Each fixed side wheel of a driverless carrier runs between two of these cheeks. We need 240 a year. Take the axle centre as datum. The frame's flat underside is 186 mm above it, and at least 180 mm of its length is free for the cheek. The floor is 100 mm below. The wheel is 200 mm across with a hub 56 mm wide. The cheeks stand 60 mm apart, and spacers on the bearings' inner rings keep the turning hub clear of them. A 25 mm axle passes through both; its head is 34 mm across and the washer at the other end 40 mm. The outer cheek has 18 mm from its wheel side to the body panel, but only 9 mm to the panel's folded sill, about 45 mm above the axle. The worst wheel load is 3.1 kN, when the payload is at one side. Allow 600 N sideways at the floor as well. The axles of both wheels must lie in one line.

Side force, not weight, sets the thickness. I use 8 mm S235 plate, cut by laser and welded under the frame. At the finished bore the cheek is 73 mm wide, which leaves 48 mm of metal. Half the side force at 100 mm gives 30 N m there, or 59 MPa. The wheel load adds about 4 MPa.

The top is 180 mm wide for a long weld. From there the plate tapers to a rounded foot 30 mm below the axle, which covers the washer and stays 70 mm off the floor. The 8 mm plate leaves 10 mm to the body panel but only 1 mm to its sill, so the outer cheek must be clamped square while it is welded.

Welding pulls the cheeks out of line, so the 25 mm bore is finished afterwards, with one reamer through all four. A bore cut at 25 mm would leave no metal for that, so the laser cuts it at 22 mm. After welding, a guided boring bar opens all four in line to 24.7 mm, and the reamer follows. The bar still cuts all round in a bore that lies up to 1.35 mm off the line.

The part in build123d (millimetres):

```python
"""Wheel cheek."""

from build123d import *

SKIN = 2
TOP_Z = 348
RAIL_H = 60
RAIL_TOP = TOP_Z - SKIN
RAIL_Z = RAIL_TOP - RAIL_H
WHEEL_D = 200
AXLE_D = 25
BORE_STOCK = 3  # on the diameter; bored and reamed in line after welding
CHEEK_T = 8
CHEEK_L = 180
AXLE_Z = WHEEL_D / 2


def outline(points):
    """A sketch through corners (u, v) or (u, v, radius)."""
    with BuildSketch(mode=Mode.PRIVATE) as sketch:
        Polygon(*[p[:2] for p in points], align=None)
        for u, v, radius in (p for p in points if len(p) > 2):
            fillet(sketch.vertices().sort_by_distance((u, v, 0))[0], radius)
    return sketch.sketch


def boss(d, start, end, points=((0, 0),), plane=Plane.XY, mode=Mode.ADD):
    with Locations(*[plane.location * Pos(u, v, (start + end) / 2) for u, v in points]):
        Cylinder(d / 2, abs(end - start), mode=mode)


def holes(d, points=((0, 0),), plane=Plane.XY, span=(-100, 100)):
    boss(d, *span, points, plane, Mode.SUBTRACT)


with BuildPart() as part:
    extrude(outline([(-CHEEK_L / 2, RAIL_Z - AXLE_Z), (-CHEEK_L / 2, 130, 30), (-24, -30, 20), (24, -30, 20), (CHEEK_L / 2, 130, 30), (CHEEK_L / 2, RAIL_Z - AXLE_Z)]), CHEEK_T / 2, both=True)
    holes(AXLE_D - BORE_STOCK)

result = part.part
```
